A hollow shaft carries a robot's wrist-bend drive through the forearm, with another shaft turning inside it. Positions are in millimetres forward of the rear bearing's rear face.

- Rear bearing 25 × 37 × 7, from 0 to 7. Behind it a keyed gear wheel, bore 25, from −17 to 0, held by an M25 × 1.5 nut 7 wide.
- From 8 to 118 it passes through a bore of 31; a 30 mm lip seal runs on it from 194 to 201.
- In front, a bevel gear's sleeve, bore 28, is pressed and keyed on from 829. The shaft ends at 853.5 against bearings in that sleeve, whose own bearing is centred at 862.
- Inside: a shaft of up to 14, a bearing of 18 outside from 76 to 80, and seals of 19 and 22 outside, 3 wide, at the rear and front ends.
- 15 N·m at peak, 2,450 rpm. 1,000 a year.

Between a 31 mm bore outside and a 14 mm shaft inside there is room for a tube of 30 by 16 mm. Over the 858 mm between bearings it whirls at about 5,500 rpm, more than twice its speed. At 15 N·m it twists by about 0.13°.

It is turned from ground, tempered 42CrMo4 tube, so it isn't hardened all over after machining and stays straight. Journals and seats are ground.

The tempered tube has some 30 to 35 HRC, too soft for the 30 mm seal's lip, which runs at 3.8 m/s and needs at least 45. So the track is induction-hardened to 50 to 55 HRC from 190 to 205 mm, and then plunge-ground to 30 h11. That lets it end up to 0.13 mm under 30, so the ground tube needs no extra stock there. Journals and seats are ground after the hardening, so that they run true to one another.

The outside steps down at both ends. The rear bearing meets the shoulder at 7 mm, and the nut clamps wheel and bearing against it. The front land is 28.03 mm, for the press fit.

The 18 mm seat runs from the rear seal's pocket to 80 mm, so the inner bearing can be pushed in from behind. That leaves only 1.6 mm under the rear keyseat, which is why the key there is the low kind, sunk 1.9 mm; the front one is the same.

The part in build123d (millimetres):

```python
"""Tube shaft. It lies along z, which points forward; the rear bearing's rear face is at z = 122."""

import math
from typing import NamedTuple
from build123d import *

DRILL_POINT = 140


class Side(NamedTuple):
    """A side from which a link is seen. A level is a coordinate along its axis; u and v are the other two, in the order x, y, z."""
    index: int
    sign: int
    frame: Location = Location()

    def at(self, level, u=0, v=0):
        point = [u, v]
        point.insert(self.index, level)
        return (self.frame * Pos(*point)).position

    @property
    def way(self):
        return self.at(self.sign) - self.at(0)

    @property
    def back(self):
        return self._replace(sign=-self.sign)

    def axis(self, u=0, v=0):
        return Axis(self.at(0, u, v), self.way)

    def plane(self, level, u=0, v=0, spin=0):
        return Plane(self.at(level, u, v), self.at(0, *polar(1, spin)) - self.at(0), self.way)

    def place(self, level, u=0, v=0, spin=0):
        return self.plane(level, u, v, spin).location


class Facing(NamedTuple):
    """A face milled flat at a level, within an outline and through a height; the island inside it is left alone."""
    name: str
    side: Side
    level: float
    outline: list
    island: list = ()
    height: float = 9


class Seat(NamedTuple):
    """A round recess from its mouth to its floor. A fit has a lead-in; a spigot of the given diameter is left standing."""
    name: str
    side: Side
    d: float
    mouth: float
    floor: float
    at: tuple = (0, 0)
    fit: bool = False
    spigot: float = 0


class Holes(NamedTuple):
    """Like holes: drill, flat (counterbores and spot faces), ream or tap. finish: how deep the reamer or tap goes; point: the drill's angle."""
    name: str
    side: Side
    kind: str
    d: float
    mouth: float
    depth: float
    spots: list
    finish: float = 0
    point: float = DRILL_POINT


class BackFaces(NamedTuple):
    """Spot faces on the far side of a flange, cut from its rim by a T-slot cutter."""
    name: str
    side: Side
    d: float
    level: float
    width: float
    spots: list


class Groove(NamedTuple):
    """A snap ring's groove in a bore on the axis, from a level outward."""
    name: str
    side: Side
    d: float
    level: float
    width: float


class Round(NamedTuple):
    """A turned piece: corners (diameter, z) of its outside and of its bore, with z rising."""
    outside: list
    inside: list = ()


class Key(NamedTuple):
    """A parallel key to DIN 6885 on a shaft of diameter d, sunk into it by depth."""
    d: float
    width: float
    height: float
    depth: float
    length: float

    @property
    def top(self):
        return self.d / 2 - self.depth + self.height


class Bearing(NamedTuple):
    number: int
    bore: float
    d: float
    width: float
    kind: str = ""

    @property
    def journal(self):
        return self.bore + JOURNAL

    @property
    def seat(self):
        return self.d - SEAT_FIT


def polar(r, angle):
    return r * math.cos(math.radians(angle)), r * math.sin(math.radians(angle))


def steps(start, *lands):
    """Corners of a stepped shaft or bore from z = start; each land is (diameter, z of its end)."""
    ends = [start] + [z for _, z in lands]
    return [corner for (d, z), before in zip(lands, ends) for corner in ((d, before), (d, z))]


FRONT = Side(0, 1)
TOP = Side(2, 1)
FOREARM_LENGTH = 1025
STOCK = 3
LEAD_IN = 0.5
PRESS = 0.03
JOURNAL, HUB_FIT, SEAT_FIT = 0.006, 0.01, 0.01  # a k5 journal over its size; a g6 shaft in a keyed hub, and a pressed outer ring's seat, under theirs
PITCH = {3: 0.5, 4: 0.7, 5: 0.8, 6: 1, 8: 1.25, 10: 1.5, 12: 1.75, 16: 2, 17: 1, 20: 1.5, 23: 1, 25: 1.5, 40: 1.5}
SEALED, ANGULAR = "ball bearing {}-2RS", "angular-contact ball bearing {} A, for pairing, C 5.8 kN, C0 3 kN"
TUBE_REAR_BEARING = Bearing(6805, 25, 37, 7)
STEADY_BEARING = Bearing(6701, 12, 18, 4, SEALED)
MITRE_BEARING = Bearing(7001, 12, 28, 8, ANGULAR)
ROOT_SEAL = (30, 42, 7)  # its track, from z = 312 to 327, is induction-hardened to 50 to 55 HRC, then plunge-ground to h11
SHAFT_REAR_SEAL = (12, 19, 3)
SHAFT_FRONT_SEAL = (14, 22, 3)
TUBE_KEY = Key(25, 5, 3, 1.9, 14)
SLEEVE_KEY = TUBE_KEY._replace(d=MITRE_BEARING.d)
SHIM = 0.5  # each bevel gear is set to its apex by a shim, chosen from 0.3 to 0.7
TUBE_NUT = (25, 38, 7)
TUBE_START = 98
TUBE_SHAFT_BORE = 16
TUBE_REAR_AT = 122
MITRE_BACK = 33
STEADY_AT = 198  # with two supports at its rear and a preloaded pair in front, the inner shaft whirls at about 5000 rpm, and runs at 3500 at most
SHAFT_FRONT_AT = [-MITRE_BACK - SHIM - k * MITRE_BEARING.width for k in (2, 1)]
TUBE_END = FOREARM_LENGTH + SHAFT_FRONT_AT[0]
TUBE_SHAFT = Round(steps(TUBE_START, (TUBE_NUT[0], 109), (TUBE_KEY.d - HUB_FIT, TUBE_REAR_AT), (TUBE_REAR_BEARING.journal, 129), (ROOT_SEAL[0], TUBE_END - 25), (SLEEVE_KEY.d + PRESS, TUBE_END)),
                   steps(TUBE_START, (SHAFT_REAR_SEAL[1], TUBE_START + 4), (STEADY_BEARING.seat, STEADY_AT + STEADY_BEARING.width), (TUBE_SHAFT_BORE, TUBE_END - 4), (SHAFT_FRONT_SEAL[1], TUBE_END)))
TUBE_KEYS = [(TUBE_KEY, 114), (SLEEVE_KEY, TUBE_END - 14)]


def rounded(corners):
    """A face through corners (point, radius)."""
    ends = []
    for (before, _), (point, r), (after, _) in zip(corners[-1:] + corners, corners, corners[1:] + corners):
        a, b = (before - point).normalized(), (after - point).normalized()
        half = math.radians(a.get_angle(b)) / 2
        ends.append((point + a * (r / math.tan(half)), point + (a + b).normalized() * (r / math.sin(half) - r), point + b * (r / math.tan(half))) if r else (point,))
    edges = []
    for here, following in zip(ends, ends[1:] + ends):
        edges += [Edge.make_three_point_arc(*here)] if len(here) == 3 else []
        edges += [Edge.make_line(here[-1], following[0])] if here[-1] != following[0] else []
    return Face(Wire(edges))


def outline(points, side=TOP, level=0):
    """A sketch through corners (u, v) or (u, v, radius), looking toward its side."""
    corners = [(side.at(level, *p[:2]), sum(p[2:])) for p in points]
    face = rounded(corners)
    return face if face.normal_at().dot(side.way) > 0 else rounded(corners[::-1])


def disc(d, side=TOP, level=0, at=(0, 0)):
    return Face(Wire.make_circle(d / 2, side.plane(level, *at)))


def spin(profile, side=TOP, at=(0, 0), mode=Mode.ADD):
    """Revolves corners (r, level) or (r, level, radius) about a side's axis."""
    revolve(rounded([(side.at(p[1], at[0] - p[0], at[1]), sum(p[2:])) for p in profile]), side.axis(*at), mode=mode)


def rod(d, side, start, end, spots=((0, 0),), mode=Mode.ADD, taper=0):
    side = side if (end - start) * side.sign > 0 else side.back
    extrude([disc(d, side, start, spot) for spot in spots], abs(end - start), taper=taper, mode=mode)


def hole_profile(holes):
    """Corners (r, depth) of one hole."""
    r = holes.d / 2
    drilled = {"tap": round(holes.d - PITCH.get(holes.d, 0), 1), "ream": round(holes.d) - 0.2}.get(holes.kind, holes.d) / 2
    point = 0 if holes.kind == "flat" else drilled / math.tan(math.radians(holes.point / 2))
    finished = [(r, holes.finish), (drilled, holes.finish)][:1 + (holes.finish < holes.depth)] if holes.finish else []
    return [(0, -1), (r, -1), *finished, (drilled, holes.depth), (0, holes.depth + point)]


def chips(cut):
    """What one face, seat or set of holes takes away."""
    side = cut.side
    with BuildPart(mode=Mode.PRIVATE) as waste:
        if isinstance(cut, Facing):
            face = outline(cut.outline, side, cut.level)
            extrude(face.cut(outline(cut.island, side, cut.level)) if cut.island else face, cut.height, dir=side.way)
        elif isinstance(cut, Seat):
            r, over, inner = cut.d / 2, cut.mouth + side.sign * (STOCK + 1), cut.spigot / 2
            lead = [(r, cut.mouth - side.sign * LEAD_IN), (r + LEAD_IN, cut.mouth), (r, cut.mouth)] if cut.fit else []
            spin([(inner, cut.floor), (r, cut.floor), *lead, (r, over), (inner, over)], side, cut.at)
        elif isinstance(cut, Groove):
            rod(cut.d, side, cut.level, cut.level + side.sign * cut.width)
        elif isinstance(cut, BackFaces):
            rod(cut.d, side, cut.level, cut.level - side.sign * cut.width, cut.spots)
        else:
            spin([(r, -depth) for r, depth in hole_profile(cut)])
    return [side.place(cut.mouth, *spot) * waste.solid() for spot in cut.spots] if isinstance(cut, Holes) else waste.solids()


def machine(cuts):
    """Takes faces, seats and holes out of the part that is being built."""
    if cuts:
        add([solid for cut in cuts for solid in chips(cut)], mode=Mode.SUBTRACT)


def contour(corners, outward, stock=None):
    """Points (r, z) along a turned outside (outward = 1) or bore (-1), with its square edges and mouths chamfered. stock: what stays on each ground diameter."""
    points, ends = [], [(corners[0][0] - outward * 9, corners[0][1]), *corners, (corners[-1][0] - outward * 9, corners[-1][1])]
    for before, (d, z), after in zip(ends, ends[1:], ends[2:]):
        extra = (stock or {}).get(d, 0)
        r, edge = d / 2 + outward * extra, d / 2 - outward * LEAD_IN
        if outward < 0 and corners[0][1] < z < corners[-1][1]:
            points.append((r, z))
        elif before[1] == z and after[0] == d and outward * (d - before[0]) > 5 * LEAD_IN:
            points += [(edge, z), (r, z + LEAD_IN + extra)]
        elif after[1] == z and before[0] == d and outward * (d - after[0]) > 5 * LEAD_IN:
            points += [(r, z - LEAD_IN - extra), (edge, z)]
        else:
            points.append((r, z))
    return points


def turn(blank):
    outside = contour(blank.outside, 1)
    inside = contour(blank.inside, -1) if blank.inside else [(0, outside[0][1]), (0, outside[-1][1])]
    spin(outside + inside[::-1])


def key_sketch(key, z):
    with BuildSketch(FRONT.plane(key.d / 2 - key.depth, 0, z, 90), mode=Mode.PRIVATE) as sketch:
        SlotOverall(key.length, key.width)
    return sketch.sketch


def cut_keyseats(keys):
    for key, z in keys:
        extrude(key_sketch(key, z), key.height, mode=Mode.SUBTRACT)


blank = TUBE_SHAFT
keys = TUBE_KEYS
cuts = ()

with BuildPart() as piece:
    turn(blank)
    cut_keyseats(keys)
    machine(cuts)

result = piece.part
```
